In a walking robot's leg, a link joins an upright servo axis to a level one, 58 mm further out. Two of these brackets, one turned 90° about the leg, meet halfway and form the link.

- Each servo offers two discs, 22 mm across and 41 mm over their faces, each with eight M2 threads on a 16 mm circle. A hub of up to 8 mm diameter stands 2 mm proud of each disc.
- The bracket goes on from the front, with the servo already fixed.
- It turns 90° each way. At the upright axis it passes two body plates, 34 mm over both, whose sides run 20.5 mm from the axis and whose corners reach 22.4 mm from it.
- Worst loads: 32 N upwards at a foot 144 mm from the upright axis; 2.5 N m of servo torque; 2.4 N m of twist about the leg.
- The two brackets must stay square to each other.
- A flat three-wire lead is tied to one side.
- 120 a year, for indoor use.

A U of 2 mm aluminium 5052-H32, cut by laser and bent, grips both discs and leaves the front open. It is 41.1 mm wide inside, and its mouth is chamfered by 0.6 mm to lead it on. An 8.4 mm notch in each arm passes the hub, and five M2 holes per arm meet the disc's threads.

The foot load tries to bend the web between the arms. A lip turned in along each side makes the web section 5 mm deep and about four times as stiff as a flat strip. A press brake can't turn so short a lip in 2 mm sheet: over a 12 mm die it needs about 8.5 mm. The lips must therefore be bent 9 mm deep and milled back to 5 mm before the arms are bent. At 90° the lips' edges stand 24 mm from the axis, 3.5 mm clear of the body plates' sides.

The web's outer face is at 29 mm, half of 58. Its screw holes have 0.4 mm of play, so spring pins set the pair square: two pins 16 mm apart take the twist at 2400 / 16 = 150 N each. Crossed webs need four pin holes. Two slots in each arm take the cable's tie.

CAD program (build123d, mm):

```python
"""Hip fork."""

import math
from build123d import *

COXA = 58
PIN_D = 2
CLEAR = {2: 2.4, 2.5: 2.9, 3: 3.4}  # ISO 273, medium
SPAN = 41  # over horn and idler
DISC_CIRCLE = 16
FORK_T, FORK_BEND, FORK_W, FORK_REACH = 2, 2, 22, COXA / 2
CHANNEL_PLAY, LEAD_IN = 0.1, 0.6  # the fork is so much wider inside than its servo, and chamfered at the mouth
FORK_INSIDE, FORK_LIP = SPAN + CHANNEL_PLAY, 5  # a lip is turned in along each side of the web
FORK_TIP, FORK_TIP_R, FORK_NOTCH = 3.5, 2.5, 8.4
FORK_SCREWS = (-90, -45, 0, 45, 90)  # angles on the horn's circle
FORK_SLOTS, FORK_SLOT = (14, 21), (3, 10)
FORK_SPARE_X, FORK_SPARE_Y, SPARE_D = 18, 7.5, 2.2
WEB_SCREWS = (45, 135, 225, 315)  # on the same circle
FORK_PINS = (0, 90, 180, 270)
WEB_BORE, WEB_WINDOW_Z, WEB_WINDOW, WEB_SPARE_Z = 8, 13, (4, 3), 16


def on_circle(angles):
    return [(DISC_CIRCLE / 2 * math.cos(math.radians(a)), DISC_CIRCLE / 2 * math.sin(math.radians(a))) for a in angles]


def both_sides(half):
    """An outline that is symmetric about the x axis, from its half at +y."""
    return half + [(x, -y) for x, y in reversed(half) if y]


def channel(back, tip, inside, thickness, radius):
    """The section of a bent U that opens toward -x."""
    with BuildSketch() as section:
        with Locations((back, 0)):
            Rectangle(back - tip, inside + 2 * thickness, align=(Align.MAX, Align.CENTER))
        fillet(section.vertices().group_by(Axis.X)[-1], radius + thickness)
        with Locations((back - thickness, 0)):
            RectangleRounded(2 * (back - tip), inside, radius, align=(Align.MAX, Align.CENTER), mode=Mode.SUBTRACT)
    return section.sketch


def mouth(tip, inside):
    """The wedge that chamfers the inner edges of a channel's two tips."""
    with BuildSketch(Plane.XZ) as wedge:
        Polygon(*both_sides([(tip + LEAD_IN + 1, inside / 2 - 1), (tip - 1, inside / 2 + LEAD_IN + 1)]), align=None)
    return wedge.sketch


def fork_arm_cuts():
    with BuildSketch() as cuts:
        with Locations((-FORK_TIP, 0)):
            SlotCenterToCenter(2 * FORK_TIP, FORK_NOTCH)  # slides over the horn's hub
        with Locations(*on_circle(FORK_SCREWS)):
            Circle(CLEAR[2] / 2)
        with Locations(*[(x, 0) for x in FORK_SLOTS]):
            RectangleRounded(*FORK_SLOT, 0.6)
        with Locations((FORK_SPARE_X, FORK_SPARE_Y), (FORK_SPARE_X, -FORK_SPARE_Y)):
            Circle(SPARE_D / 2)
    return cuts.sketch


def fork_web_cuts():
    with BuildSketch() as cuts:
        Circle(WEB_BORE / 2)
        with Locations(*on_circle(WEB_SCREWS)):
            Circle(CLEAR[2] / 2)
        with Locations((0, WEB_WINDOW_Z), (0, -WEB_WINDOW_Z)):
            RectangleRounded(*WEB_WINDOW, 0.6)
    return cuts.sketch


WEB_SPARES = [(y, z) for y in (FORK_SPARE_Y, -FORK_SPARE_Y) for z in (WEB_SPARE_Z, -WEB_SPARE_Z)]

section, lips = channel(FORK_REACH, -FORK_TIP, FORK_INSIDE, FORK_T, FORK_BEND), channel(FORK_REACH, FORK_REACH - 2 * FORK_LIP, FORK_W + 2 * FORK_BEND, FORK_T, FORK_BEND)
arm_cuts, web_cuts, wedge = fork_arm_cuts(), fork_web_cuts(), mouth(-FORK_TIP, FORK_INSIDE)
with BuildPart() as fork:
    extrude(lips, amount=FORK_INSIDE / 2 - FORK_BEND, both=True)
    split(bisect_by=Plane.YZ.offset(FORK_REACH - FORK_LIP))
    extrude(Plane.XZ * section, amount=FORK_W / 2, both=True)
    extrude(arm_cuts, amount=SPAN, both=True, mode=Mode.SUBTRACT)
    extrude(Plane.YZ.offset(FORK_REACH) * web_cuts, amount=FORK_T, both=True, mode=Mode.SUBTRACT)
    with BuildSketch(Plane.YZ.offset(FORK_REACH)):
        with Locations(*WEB_SPARES):
            Circle(SPARE_D / 2)
        with Locations(*on_circle(FORK_PINS)):
            Circle(PIN_D / 2)
    extrude(amount=-FORK_T, mode=Mode.SUBTRACT)
    fillet(fork.edges().filter_by(Axis.Z).group_by(Axis.X)[0], FORK_TIP_R)
    extrude(wedge, amount=FORK_W, both=True, mode=Mode.SUBTRACT)

result = fork.part
```
